Design the support for the slip printer inside an information robot, 60 a year. Two upright 20 mm slotted posts stand 190 mm apart between centres. Their front faces are the datum for depth, and the printer's foot plane is the datum for height. Each post takes an M5 screw 19 mm above the foot plane. The printer with a full roll weighs 1.2 kg. Its foot is 112 mm wide and 76 mm deep, with four M4 threads on a 90 × 50 mm pattern centred 60 mm in front of the posts, reached from below. A hatch closes the space 125 mm in front of the posts. While staff change the roll, a hand may press down with 100 N at the front.

A single bend does the job: a flat shelf with a 33 mm leg standing up against the posts. It is laser cut from 3 mm 5052-H32 aluminium, which bends to a 3 mm inside radius without cracking.

The shelf is 210 mm wide, so it covers both posts, and reaches 107 mm forward, 18 mm short of the hatch. A hand's 100 N at the middle of the front edge and the printer's 12 N bend the leg with 100 N × 107 mm + 12 N × 60 mm = 11.4 N m. Only the posts hold the leg, so about 30 mm of its width works at each, 90 mm³ in all: 11.4 N m / 90 mm³ = 127 MPa. The sheet yields at about 190 MPa, so it holds there with a margin of 1.5. At a front corner, nearly all of the hand's load comes on one post, with half of the printer's: 100 N × 107 mm + 6 N × 60 mm = 11.1 N m, and 11.1 N m / 45 mm³ = 247 MPa. There the leg yields, so the shelf as drawn misses the need. The sheet and its inside radius must become 4 mm (SHEET = 4): 30 mm of width then gives 80 mm³, and 11.1 N m / 80 mm³ = 139 MPa holds with a margin of 1.4.

The leg points up, so the load presses its lower end against the posts and pulls on the screws, 16 mm higher, with about 360 N each, or about 690 N on one when the hand is at a corner. Four 4.5 mm holes pass the printer's screws from below. The front corners are rounded to 20 mm.

The part in build123d (millimetres):

```python
"""Printer shelf. The front is toward -y: the posts' front faces lie at y = -85, and the printer's foot plane is z = 0."""

import math
from build123d import *

def pair(x, *rest):
    """A point and its mirror image across the centre plane."""
    return [(x, *rest), (-x, *rest)]


def four(x, y, *rest):
    """The corners of a centred rectangle."""
    return [*pair(x, -y, *rest), *pair(x, y, *rest)]


FRONT = -1
CLEAR = {3: 3.4, 3.5: 3.8, 4: 4.5, 5: 5.5, 6: 6.6}
SHEET = 3  # thickness, and inside radius of the bend
POST = 20
POST_X = 95
POST_Y = 75
FACE_X_OUT, FACE_Y_OUT = POST_X + POST / 2, POST_Y + POST / 2
FLANGE_HOLE = 19
FLANGE_H = 33
PRINTER_Y = -145
PRINTER_HOLES = (90, 50)
PRINTER_SHELF = -192


def facing(side, z=0, x=0, y=0):
    """A sketch plane that looks out through the front or the back."""
    return Plane((x, side * y, z), (-side, 0, 0), (0, side, 0))


def round_holes(d, points):
    with Locations(*points):
        Circle(d / 2, mode=Mode.SUBTRACT)


def square_bend(corner, a, b, length, t=SHEET):
    """A square bend with its inside corner at the point given, whose legs run along a and b."""
    a, b = Vector(a), Vector(b)
    centre, along = Vector(corner) + (a + b) * t, a.cross(b)
    arcs = [Edge.make_three_point_arc(centre - a * r, centre - (a + b).normalized() * r, centre - b * r) for r in (t, 2 * t)]
    ends = [Edge.make_line(arcs[0] @ k, arcs[1] @ k) for k in (0, 1)]
    add(Solid.extrude(Face(Wire(arcs + ends)).moved(Location(-along * length / 2)), along * length))


def round_corners(sketch, points, radius):
    fillet([v for v in sketch.vertices() if any(math.dist((v.X, v.Y), p) < 0.01 for p in points)], radius)


def shelf_wall(half, high):
    """The upright leg of a shelf whose top is z = 0, on the posts' front faces."""
    y = FACE_Y_OUT + SHEET
    square_bend((0, -y, 0), (0, -1, 0), (0, 0, 1), 2 * half)
    with BuildSketch(facing(FRONT, y=FACE_Y_OUT), mode=Mode.PRIVATE) as wall:
        with Locations((0, (SHEET + high) / 2)):
            Rectangle(2 * half, high - SHEET)
        round_corners(wall, pair(half, high), 3)
        round_holes(CLEAR[5], pair(POST_X, FLANGE_HOLE))
    extrude(wall.sketch, amount=SHEET)


def printer_holes():
    return [(x, PRINTER_Y + y) for x, y in four(PRINTER_HOLES[0] / 2, PRINTER_HOLES[1] / 2)]


back = -FACE_Y_OUT - 2 * SHEET
with BuildPart() as shelf:
    with BuildSketch() as top:
        with Locations((0, (PRINTER_SHELF + back) / 2)):
            Rectangle(2 * FACE_X_OUT, back - PRINTER_SHELF)
        round_corners(top, pair(FACE_X_OUT, PRINTER_SHELF), 20)
        round_holes(CLEAR[4], printer_holes())
    extrude(amount=-SHEET)
    shelf_wall(FACE_X_OUT, FLANGE_H)

result = shelf.part
```
